This lid seals a pool cleaner's dry motor compartment and carries the motor beneath it and the pump above. Its joint with the cup is at z 100 over the pool floor: an O-ring of 103 x 2.5 mm lies in the cup, with eight screws from below on a 59.5 mm radius. The cup's bore is 95.7 mm there, and its flange has a 3.3 mm hole for a peg at x 0, y 59.5. The motor has a 13 mm pilot, two M3 holes 25 mm apart and a 3.175 mm shaft, and sits on a 1.5 mm metal plate of 48 x 62 mm that collects its 8 W of heat. Two shaft seals of 10 x 4 mm go round the shaft. The pump's base rests at z 115 on points at x ±33, y ±33, and is screwed down there from above. Two M3 sensing screws pass through at x ±10, y -38. Outside is pool water at up to 35 °C and 25 kPa; a factory leak test draws the air outside down by 30 kPa. Make 60,000 a year.

The lid has to be stiff against water yet thin enough to pass heat. At 3.5 mm, and taken as simply supported at the O-ring, it sees 1.24 x 0.025 x (52.75/3.5)² = 7 MPa. The same thickness over the metal plate costs up to 8 x 0.0035 / (0.2 x 0.0028) = 50 K if all 8 W goes that way, so motor temperature must be tested. PC-ABS stands both the heat and the screws.

A hub in the middle holds both seals in one 10 mm bore, with the motor's pilot recess below on the same axis. Four posts rise to z 115 for the pump, tied to the hub by low ribs.

The leak test pushes the lid up with about 260 N, or 33 N a screw. The eight bosses have blind pilots outside the O-ring. The four M3 screws do pass through the wall, so each gets a recess for a small O-ring under its head. A peg lets the lid fit one way only.

The model, in build123d:

```python
"""Pod lid."""

import math
from build123d import *

DRAFT, RIB_DRAFT = 1, 0.6
BOSS = 6.6
PILOT = 2.3
SIDES = (1, -1)
BASE_Z = 115
POD_POSTS = [(a * 33, b * 33) for a in SIDES for b in SIDES]
POD_FLOOR = 23
LID_Z = 100
LID_T = 3.5
POD_R = 46.5
POD_FLANGE_R = 64
LID_SCREW_R = 59.5
LID_SCREWS = 8
HEAD_SEAT = (5.4, 0.8)
LID_KEY = 3  # a peg that lets the lid go on one way only
MOTOR_PILOT = 13
MOTOR_HOLES = 25
MOTOR_SCREWS = [(s * MOTOR_HOLES / 2, 0) for s in SIDES]
SEAL_D = 10
SEAL_T = 4
SEAL_Z = 106.5
PROBES = [(s * 10, -38) for s in SIDES]  # on the lid, where no air is trapped: wet once the pump's intake is


def outline(corners, grow=0, plane=Plane.XY):
    """Straight sides with round corners (u, v, radius), counter-clockwise, moved out by grow."""
    points, edges, ends = [Vector(u, v) for u, v, _ in corners], [], []
    for k, point in enumerate(points):
        a, b = (point - points[k - 1]).normalized(), (points[(k + 1) % len(points)] - point).normalized()
        turn = math.atan2(a.cross(b).Z, a.dot(b))
        out = Vector((a + b).Y, -(a + b).X).normalized()
        point = point + out * (grow / math.cos(turn / 2))
        radius = max(corners[k][2] + math.copysign(1, turn) * grow, 0.2) if corners[k][2] else 0
        reach = radius * abs(math.tan(turn / 2))
        ends.append((point - a * reach, point - out * math.copysign(radius, turn) * (1 / math.cos(turn / 2) - 1), point + b * reach))
    for k, (start, middle, end) in enumerate(ends):
        if corners[k][2]:
            edges.append(Edge.make_three_point_arc(start, middle, end))
        edges.append(Edge.make_line(end, ends[(k + 1) % len(ends)][0]))
    return plane * Wire(edges)


def box(x0, x1, y0, y1, radius=0):
    (x0, x1), (y0, y1) = sorted((x0, x1)), sorted((y0, y1))
    return [(x0, y0, radius), (x1, y0, radius), (x1, y1, radius), (x0, y1, radius)]


def drafted(corners, start, end, draft=DRAFT, grow=0, plane=Plane.XY):
    """An outline drawn from start to end along the plane's normal, narrowing as it goes."""
    if not draft:
        return Solid.extrude(Face(outline(corners, grow, plane.offset(start))), plane.z_dir * (end - start))
    loss = abs(end - start) * math.tan(math.radians(draft))
    return Solid.make_loft([outline(corners, grow, plane.offset(start)), outline(corners, grow - loss, plane.offset(end))], ruled=True)


def post(d, start, end, draft=RIB_DRAFT):
    """A round boss or hole along z, d across at its end and wider toward its start."""
    plane, height = Plane((0, 0, start), x_dir=(1, 0, 0), z_dir=(0, 0, end - start)), abs(end - start)
    return Solid.make_cone(d / 2 + height * math.tan(math.radians(draft)), d / 2, height, plane) if draft else Solid.make_cylinder(d / 2, height, plane)


def profile(*points):
    """A half section (r, z) to be revolved about z."""
    return Face(Wire.make_polygon([(r, 0, z) for r, z in points]))


def pilot(mouth, bottom):
    """A cored pilot hole with a lead-in."""
    lead = math.copysign(0.5, bottom - mouth)
    return Solid.revolve(profile((0, mouth), (PILOT / 2 + 0.4, mouth), (PILOT / 2 + 0.04, mouth + lead), (PILOT / 2 + 0.04 - lean(abs(bottom - mouth), RIB_DRAFT), bottom), (0, bottom)), 360, Axis.Z)


def lean(height, draft=DRAFT):
    return height * math.tan(math.radians(draft))


top, neck, lip = LID_Z + LID_T, SEAL_Z + 2 * SEAL_T + 0.3, POD_R + lean(LID_Z - POD_FLOOR) - 0.25
with BuildPart() as lid:
    revolve(profile((2.2, LID_Z + 4.3), (MOTOR_PILOT / 2 + 0.03, LID_Z + 4.3), (MOTOR_PILOT / 2 + 0.08, LID_Z + 0.4), (MOTOR_PILOT / 2 + 0.5, LID_Z), (lip - 2, LID_Z), (lip - 1.9, LID_Z - 3), (lip - 0.6, LID_Z - 3), (lip - 0.05, LID_Z - 2.2), (lip, LID_Z),
                    (POD_FLANGE_R, LID_Z), (POD_FLANGE_R - 0.1, top), (8.8, top), (8.7, SEAL_Z - 0.8), (7.4, SEAL_Z + 0.5), (7.3, neck), (SEAL_D / 2 + 0.4, neck), (SEAL_D / 2, neck - 0.8), (SEAL_D / 2, SEAL_Z), (2.2, SEAL_Z)), Axis.Z)
    with PolarLocations(0, 4, 45):
        add(drafted(box(8, math.hypot(*POD_POSTS[0]), -0.9, 0.9), top, top + 2.5))
    with Locations(*POD_POSTS):
        add(post(BOSS, top, BASE_Z))
        add(pilot(BASE_Z, top + 1), mode=Mode.SUBTRACT)
    with Locations((0, LID_SCREW_R)):
        add(post(LID_KEY - 0.3, LID_Z, LID_Z - 3.5, 2.5))
    with PolarLocations(LID_SCREW_R, LID_SCREWS, 22.5):
        add(post(BOSS, top, LID_Z + 11.4))
        add(pilot(LID_Z, LID_Z + 9.6), mode=Mode.SUBTRACT)
    with Locations(*MOTOR_SCREWS, *PROBES):
        add([post(HEAD_SEAT[0], top, top - HEAD_SEAT[1]), post(3.2, LID_Z, top, 0)], mode=Mode.SUBTRACT)

result = lid.part
```
